This link joins the shoulder and elbow of a robot arm with 12 kg payload. Its two parallel axes are 900 mm apart, and both drives end in one mating plane: at the shoulder a 160 mm output with nine M12 on a 124 mm circle, at the elbow a 112 mm output with six M10 on 84 mm, each clocked by a 10 mm dowel. Peak torques are 3060 and 1030 N m, and flex costs accuracy. It also carries two end-stop pins: 25 mm diameter, 143 mm from the shoulder and 25° off the centre line, taking 21 kN; and 20 mm, 104 mm from the elbow and 28° off to the other side, taking 10 kN. Lugs on the next link sweep 85 to 121 mm from the elbow, 16 mm past the mating plane. Cables of 16 and 10 mm enter and leave along the axes, on the far side, through two covers held by four M5 each, on 172 and 132 mm circles. Forty a year, in coolant mist.

Stiffness leads, so I choose ductile iron, more than twice as stiff as aluminium in the same section. A hollow link at 40 a year is a sand casting with one core, milled where it fits.

- **Section:** a box with 7 mm walls, about 162 x 104 mm near the shoulder and 144 x 101 mm further up. Even if the full 3060 N m reached the middle, a square box there would see about 22 MPa.
- **Hubs:** each drive sits in a 4 mm deep recess on a 20 mm flange. Large openings opposite let the screws in from the far side, and the cables pass there too.
- **Core:** two openings of about 38 x 62 mm near the middle of the side wall help support the core and let the sand out. Each lies in a shallow 56 x 80 mm recess for a closing plate. On the mill, M6 screws through four 6.6 mm holes in the far wall hold the casting. Left open, these holes would let coolant mist in, so afterwards they are drilled out to 7 mm and tapped M8 x 1, and each is shut from outside with a taper screw plug with sealing coat. The plug is 8 mm long in a 7 mm wall and at least 1 mm of it is left outside, so no screw end stands inside for the cables to rub on.
- **Stops:** each pin has its own cast boss, bored for a press fit.
- **Elbow end:** the flank steps back to 20 mm behind the mating plane, which clears the sweeping lugs by 4 mm.

The part in CadQuery (millimetres):

```python
"""Lower arm: z runs along it from the shoulder's axis. The drives lie toward +y, and their mating plane is y = -124."""

import math
import cadquery as cq

LOWER_ARM = 900
STOCK = 3  # left on cast faces that are machined
BUFFERS = {2: (143, -25, -120, 25, 38, 55), 3: (104, 28, -142, 20, 27, 46)}  # radius, aside, face, pin, seat, sleeve
MARK_D, MARK_DEPTH = 4, 2  # zero marks
ARM_FACE, HUB_INNER, HUB_FACE, OUTPUT_Y = -120, -144, -225, -124  # y of the lower arm's faces and of both reducer outputs
ARM_MID, ARM_WALL, ARM_WINDOWS, ARM_WINDOW, ARM_WINDOW_Y = -172, 7, (452, 616), (56, 80), -126
DOWEL_D = 10
DOWEL_L = 32
REDUCER_2 = (160, 124, 9, 12)  # output, out_pcd, out_screws, out_screw
REDUCER_3 = (112, 84, 6, 10)
CLEAR = {10: 11, 12: 13.5}
WIDE_FIT = 0.1
PRESS = 0.024
X, Y, Z = cq.Vector(1, 0, 0), cq.Vector(0, 1, 0), cq.Vector(0, 0, 1)


def polar(radius, angle):
    return radius * math.cos(math.radians(angle)), radius * math.sin(math.radians(angle))


def oblong(width, height, radius):
    return cq.Sketch().rect(width, height).vertices().fillet(radius)


def across(y, z=0, x=0):
    """The workplane of x and z at that y; it faces -y."""
    return cq.Workplane("XZ", origin=(x, y, z))


def seat(y, z, d, depth, lead=0.5):
    """A bore with a lead-in at its mouth."""
    return (
        cq.Workplane("XY", origin=(0, y, z))
        .polyline([(0, -depth), (d / 2, -depth), (d / 2, -lead), (d / 2 + lead, 0), (0, 0)])
        .close()
        .revolve(360, (0, 0), (0, 1))
    )


def zero_mark(place):
    """A drilled dot. The two of an axis stand in line at its zero."""
    point = MARK_D / 2 / math.tan(math.radians(59))
    cutter = (
        cq.Workplane("XZ")
        .polyline([(0, -MARK_DEPTH - point), (MARK_D / 2, -MARK_DEPTH), (MARK_D / 2, 3), (0, 3)])
        .close()
        .revolve(360, (0, 0), (0, 1))
    )
    return cq.Workplane(obj=cutter.val().moved(cq.Location(place)))


def boss(x, y, z, way, d, height, draft=2):
    """A round cast boss that narrows along way."""
    top = d / 2 - height * math.tan(math.radians(draft))
    return cq.Workplane(obj=cq.Solid.makeCone(d / 2, top, height, cq.Vector(x, y, z), way))


def section(x, y0, y1, z0, z1, fullness, mid, slope):
    """A cast section across x: fullness 2 is an ellipse, 6 nearly square; both halves lean in from mid by slope."""
    y, half, edges = (y0 + y1) / 2, (y1 - y0) / 2, []
    for high in (z1 - mid, z0 - mid):
        lean = min(slope * abs(high), 0.6 * half)
        turns = [k * math.pi / 400 for k in range(401)]
        rise = [abs(math.sin(t)) ** (2 / fullness) if 0 < k < 400 else 0 for k, t in enumerate(turns)]
        fine = [
            cq.Vector(x, y + (half - lean * r) * math.copysign(abs(math.cos(t)) ** (2 / fullness), math.cos(t)), mid + high * r)
            for t, r in zip(turns, rise)
        ]
        run = [0]
        for a, b in zip(fine, fine[1:]):
            run.append(run[-1] + (b - a).Length)
        points, i = [fine[0]], 0
        for k in range(1, 12):
            s = run[-1] * k / 12
            while run[i + 1] <= s:
                i += 1
            points.append(fine[i] + (fine[i + 1] - fine[i]) * ((s - run[i]) / (run[i + 1] - run[i])))
        points.append(fine[-1])
        ways = [cq.Vector(0, -lean, way * high).normalized() * (run[-1] / 12) for way in (1, -1)]
        edges.append(cq.Edge.makeSpline(points, tangents=ways, parameters=list(range(13)), scale=False))
    return cq.Wire.assembleEdges(edges)


def barrel(row, depth):
    """Rows that close the end of a link with a barrel about z."""
    x, y0, y1, z0, z1, fullness, mid = row
    y, out = (y0 + y1) / 2, []
    for f in (0.12, 0.2, 0.3, 0.4, 0.5, 0.6, 0.7, 0.8, 0.87, 0.93, 0.97, 0.99, 1):
        high = 1 - (1 - f) ** 4 * 1.3
        out.append((x + depth * (1 - math.sqrt(1 - f * f)), y + (y0 - y) * f, y + (y1 - y) * f, mid + (z0 - mid) * high, mid + (z1 - mid) * high, fullness, mid))
    return out


def even(rows, count):
    """Rows at even steps on curves that pass through the given ones and never overshoot."""
    steps = [math.hypot(b[0] - a[0], max(abs(v - u) for u, v in zip(a[1:5], b[1:5]))) for a, b in zip(rows, rows[1:])]
    rates = [[(v - u) / h for u, v in zip(a, b)] for a, b, h in zip(rows, rows[1:], steps)]
    slopes = [rates[0], *([2 * p * q / (p + q) if p * q > 0 else 0 for p, q in zip(a, b)] for a, b in zip(rates, rates[1:])), rates[-1]]
    out = []
    for i in range(count):
        s, k = i * sum(steps) / (count - 1), 0
        while k < len(steps) - 1 and s > steps[k]:
            s, k = s - steps[k], k + 1
        t, h = s / steps[k], steps[k]
        out.append([(1 + 2 * t) * (1 - t) ** 2 * a + t * (1 - t) ** 2 * h * p + t * t * (3 - 2 * t) * b + t * t * (t - 1) * h * q
                    for a, b, p, q in zip(rows[k], rows[k + 1], slopes[k], slopes[k + 1])])
    return out


def flowing(rows, plane, count, barrels, wall=0, mid=0, draft=1.5):
    """A smooth cast body along x through rows (x, y0, y1, z0, z1, fullness); with a wall, the room inside it."""
    rows = [(x, y0 + wall, y1 - wall, z0 + wall, z1 - wall, fullness, mid) for x, y0, y1, z0, z1, fullness in rows]
    first, last = (rows[0][0] + wall, *rows[0][1:]), (rows[-1][0] - wall, *rows[-1][1:])
    rows = barrel(first, barrels[0] - wall) + rows[1:-1] + barrel(last, wall - barrels[1])[::-1]
    rows = even(rows, count)
    near = [(rows[max(k - 1, 0)], rows[min(k + 1, count - 1)]) for k in range(count)]
    steep = [min(math.hypot(1, max(abs(b[1] - a[1]), abs(b[2] - a[2])) / (b[0] - a[0])), 4) for a, b in near]
    place = cq.Location(plane)
    wires = [section(*row, math.tan(math.radians(draft)) * s).moved(place) for row, s in zip(rows, steep)]
    return cq.Workplane(obj=cq.Solid.makeLoft(wires))


MARKS = [cq.Plane((-110, -135, 0), Y, -X), cq.Plane((0, -160, LOWER_ARM + 85), X, Z)]

ALONG_ARM = cq.Plane((0, 0, 0), Z, Y)
ARM_ROWS = [(-118, -118, 118, -222, -122, 5), (60, -110, 110, -222, -122, 5), (150, -90, 90, -223, -121, 5), (260, -81, 81, -224, -120, 6),
            (700, -72, 72, -222, -121, 6), (770, -73, 73, -222, -144, 6), (810, -74, 74, -222, -144, 6),  # near the elbow the face steps back for the next link's stop lugs
            (LOWER_ARM + 86, -86, 86, -222, -144, 5)]  # z, x0, x1, y0, y1, fullness
HUBS = ((0, *REDUCER_2), (LOWER_ARM, *REDUCER_3))
BUFFER_SEATS = []  # x, z, face, pin, depth, sleeve
for axis, (radius, aside, *sizes) in BUFFERS.items():
    z, x = polar(radius, aside)
    BUFFER_SEATS.append((x, z if axis == 2 else LOWER_ARM - z, *sizes))
CLAMP_HOLES = [(0, z + step) for z in ARM_WINDOWS for step in (-20, 20)]  # hold the casting on the mill by M6 screws, and are then tapped for taper plugs


def hub_opening(out_pcd):
    return out_pcd + 30


def lower_arm_outside():
    arm = flowing(ARM_ROWS, ALONG_ARM, 40, (118, 86), mid=ARM_MID)
    for z, output, out_pcd, *_ in HUBS:
        arm = arm.union(boss(0, ARM_MID, z, Y, output + 32, ARM_FACE + STOCK - ARM_MID))
        arm = arm.union(boss(0, ARM_MID, z, -Y, hub_opening(out_pcd) + 40, ARM_MID - HUB_FACE + STOCK))
    for x, z, face, pin, *_ in BUFFER_SEATS:
        arm = arm.union(boss(x, ARM_MID, z, Y, pin + 26, face + STOCK - ARM_MID))
    # lug for the user's hoses
    arm = arm.union(across(ARM_MID, 757, -83).placeSketch(oblong(30, 22, 9)).extrude(8, taper=3))
    arm = arm.union(cq.Workplane("ZX", origin=(-83, ARM_MID, 757)).placeSketch(oblong(22, 30, 9)).extrude(8, taper=3))
    return arm


def lower_arm_core():
    core = flowing(ARM_ROWS, ALONG_ARM, 40, (118, 86), ARM_WALL, ARM_MID)
    for z, output, out_pcd, *_ in HUBS:
        core = (
            core.cut(across(HUB_INNER - STOCK, z).circle((output + 16) / 2).extrude(-40))  # flange
            .cut(across(HUB_FACE + 16, z).circle((hub_opening(out_pcd) + 34) / 2).extrude(30))  # rim for the cover
            .union(boss(0, ARM_MID - 10, z, -Y, hub_opening(out_pcd) + 4, 90, 1.5))
            .union(boss(0, ARM_MID, z, Y, out_pcd - 36, 90, 1.5))
        )
    for z in ARM_WINDOWS:
        core = core.union(cq.Workplane("ZX", origin=(0, ARM_MID, z)).placeSketch(oblong(64, 40, 12)).extrude(90, taper=1.5))
    for x, z, face, pin, depth, _ in BUFFER_SEATS:
        core = core.cut(across(face - depth - 7, z, x).circle((pin + 24) / 2).extrude(-50))  # boss for the buffer's pin
    return core


def make_lower_arm():
    arm = lower_arm_outside().cut(lower_arm_core())
    for z, output, out_pcd, out_screws, out_screw in HUBS:
        screws = across(HUB_INNER, z).polarArray(out_pcd / 2, 0, 360, out_screws)
        dowel = polar(out_pcd / 2, 180 / out_screws)  # clocks the link on the reducer's output, between two screws
        arm = (
            arm.cut(across(ARM_FACE, z).circle((output + 40) / 2).extrude(-6))
            .cut(seat(ARM_FACE, z, output + WIDE_FIT, ARM_FACE - OUTPUT_Y))
            .cut(screws.circle(CLEAR[out_screw] / 2).extrude(-30))
            .cut(across(HUB_INNER, z).polarArray(out_pcd / 2, 0, 360, out_screws).circle(22 / 2).extrude(12))
            .cut(across(OUTPUT_Y, z).pushPoints([dowel]).circle(DOWEL_D / 2).extrude(DOWEL_L / 2))
            .cut(across(HUB_FACE, z).circle((hub_opening(out_pcd) + 48) / 2).extrude(6))
            .cut(across(HUB_FACE, z).polarArray((hub_opening(out_pcd) + 18) / 2, 45, 360, 4).circle(5 / 2).extrude(-12))
        )
    for z in ARM_WINDOWS:
        arm = arm.cut(across(ARM_WINDOW_Y + 1, z).placeSketch(oblong(*ARM_WINDOW, 14)).extrude(-10))
    arm = arm.cut(across(HUB_FACE).pushPoints(CLAMP_HOLES).circle(8 / 2).extrude(-16))  # M8 x 1
    for x, z, face, pin, depth, sleeve in BUFFER_SEATS:
        arm = arm.cut(across(face, z, x).circle((sleeve + 4) / 2).extrude(-6))
        arm = arm.cut(across(face, z, x).circle((pin - PRESS) / 2).extrude(depth))
    for at in MARKS:
        arm = arm.cut(zero_mark(at))
    return arm


result = make_lower_arm()
```
